Wanted: the piece under a hatch lid that swings beneath the hatch's frame and holds the lid down on its sponge seal. 120 a year, in damp air and splashes.

All positions are from the latch's upright axis. A spindle turns it, by a 7 mm square 2.3 mm long under a 10 mm shoulder; a screw and a 9 mm washer close it from below. The frame's round opening has a radius of 96 mm, centred 85 mm from the axis. Under its nearest edge, from 16 mm outward, is a flat pad 10 mm wide. A ramp leads down to it, 6 mm over 19. The latch locks clockwise, seen from above.

A block on the lid has two walls at right angles, each 7 mm from the axis and reaching to 19. They must stop the turn at locked and at a quarter turn open, where the piece must pass the opening. Someone may pull on the locked lid with 100 N.

A flat bar does all of it. I laser-cut it from 316, which needs no coating where it slides, and tumble it.

It is 14 mm wide, so either end of the turn brings a long side flat against one of the block's walls, 7 mm from the axis. The tail, 16 mm long, meets its wall when locked, and the nose meets the other when open. The nose is 21 mm long and laps the pad by 5 mm. Turned open, its rounded corner stays more than 2 mm inside the opening.

The sheet is 4 mm thick. A pull of 100 N on the nose bends it over the washer's edge, 4.5 mm from the axis, with 100 x 14 mm = 1400 N mm. The washer reaches only 0.9 mm past the square hole, so the two 3.4 mm strips beside the hole must carry nearly all of that: 1400 / 14 mm³ = 100 MPa with the bevel cut, about half of the 205 at which 316 yields. A sheet of 2.5 mm would see 1400 / 5.2 mm³ = 269 MPa there, and could stay bent.

The spindle's square has to suit this sheet. I ask its designer to make it 3.8 mm long instead of 2.3: that is 0.2 less than the sheet, so the screw clamps the cam on the spindle's shoulder.

The leading upper edge is ground to a bevel, 3 mm wide and 1.5 high, so that it rides onto the ramp and doesn't dig in.

The model, in build123d:

```python
"""Latch cam. Its leading edge is bevelled."""

from build123d import *

SQUARE = 7
CAM_T = 4  # the narrow strips beside the square hole need it
CAM_W = 14
CAM_NOSE = 21
CAM_TAIL = 16
CAM_BEVEL = (3, 1.5)


def outline(points, plane=Plane.XZ):
    """A face through the points. A third number bends the way to that point into an arc of that radius, clockwise if positive."""
    with BuildSketch(plane) as sketch:
        with BuildLine():
            for a, b in zip(points, points[1:] + points[:1]):
                RadiusArc(a[:2], b[:2], b[2]) if len(b) > 2 else Line(a[:2], b[:2])
        make_face()
    return sketch.sketch


def cam_plan():
    with BuildSketch() as plan:
        with Locations(((CAM_TAIL - CAM_NOSE) / 2, 0)):
            RectangleRounded(CAM_NOSE + CAM_TAIL, CAM_W, 4)
        Rectangle(SQUARE + 0.25, SQUARE + 0.25, mode=Mode.SUBTRACT)
    return plan.sketch


with BuildPart() as cam:
    extrude(cam_plan(), CAM_T)
    bevel = outline([(CAM_W / 2, CAM_T - CAM_BEVEL[1]), (CAM_W / 2, CAM_T), (CAM_W / 2 - CAM_BEVEL[0], CAM_T)], Plane.YZ)
    extrude(bevel, CAM_NOSE + 1, both=True, mode=Mode.SUBTRACT)

result = cam.part
```
